In a tote rack, each tote rests by its two long edges on a pair of supports. This one carries the edge on the tote's right.

Datum: the upright's side face, the middle of the rack's depth, and the tote's underside.

- It mounts on two uprights, through 6.6 mm holes 325 mm in front of and behind the middle, 30 mm above the tote's underside.
- The tote is 400 mm wide and 600 mm deep. Its near side stands 22.5 mm from the upright. It reaches from 325 mm in front of the middle to 275 mm behind it.
- A fork deck 226 mm wide, centred 222.5 mm from the upright, rises past the support.
- A tote pushed too far must not fall out at the back.
- Load: half of a 50 kg tote, 245 N.
- Dry hall, no upkeep.
- 3,600 a year.

An angle does the whole job: its upright leg bolts to the rack and its flat leg is the shelf. It is laser-cut from 2.5 mm galvanised sheet and bent, so it needs no paint in a dry hall.

The shelf is 82 mm wide. That puts 59 mm under the tote and leaves 27 mm to the fork deck. At 700 mm long it reaches past both bolts and both ends of the tote.

The load sits about 52 mm out from the bolted leg, so the angle twists between its bolts. With 12.8 Nm spread over 650 mm the shelf's edge dips by about 1.4 mm, which a tote doesn't notice. The upright leg is 60 mm high, with its holes at half height.

At the back a tab 60 mm wide turns up 45 mm. Its face is 82 mm behind a well-placed tote, so it only acts on one that has been pushed too far.

The model, in FreeCAD:

```python
"""Right support."""

import FreeCAD as App
import Part
from FreeCAD import Vector


def both(size, middle=0):
    return (middle - size, middle + size)


RACK_DEPTH = 700
RACK_T = 2.5
BOLT_LINE = 25  # from an upright's face to the holes in its sides
BRACE_SPAN = RACK_DEPTH - 2 * BOLT_LINE
SHELF_W, SUPPORT_H, SUPPORT_BOLT = 82, 60, 30
CLEAR = {3: 3.4, 4: 4.5, 5: 5.5, 6: 6.6, 8: 9, 10: 11, 12: 13.5, 16: 17.5}  # ISO 273, medium


def folded(near, far, way, t):
    """A sheet with one bend: near and far are the outside and inside of its section. The inside radius is t."""
    solid = Part.Face(Part.makePolygon(near + far[::-1] + near[:1])).extrude(way)
    for corner, radius in ((near[1], 2 * t), (far[1], t)):
        middle = corner + way * 0.5
        bend = [e for e in solid.Edges if e.CenterOfMass.distanceToPoint(middle) < 0.01]
        solid = solid.makeFillet(radius, bend)
    return solid


hand = -1

half = RACK_DEPTH / 2
shelf = folded(
    [Vector(0, -half, SUPPORT_H), Vector(0, -half, -RACK_T), Vector(SHELF_W, -half, -RACK_T)],
    [Vector(RACK_T, -half, SUPPORT_H), Vector(RACK_T, -half, 0), Vector(SHELF_W, -half, 0)],
    Vector(0, RACK_DEPTH, 0),
    RACK_T,
)
stop = folded(
    [Vector(22, half - 10, -RACK_T), Vector(22, half + 10, -RACK_T), Vector(22, half + 10, 45)],
    [Vector(22, half - 10, 0), Vector(22, half + 10 - RACK_T, 0), Vector(22, half + 10 - RACK_T, 45)],
    Vector(SHELF_W - 22, 0, 0),
    RACK_T,
)
p = shelf.fuse(stop).removeSplitter()
for y in both(BRACE_SPAN / 2):
    p = p.cut(Part.makeCylinder(CLEAR[6] / 2, RACK_T, Vector(0, y, SUPPORT_BOLT), Vector(1, 0, 0)))
if hand < 0:
    p = p.mirror(Vector(0, 0, 0), Vector(1, 0, 0))

result = p
Part.show(result)
```
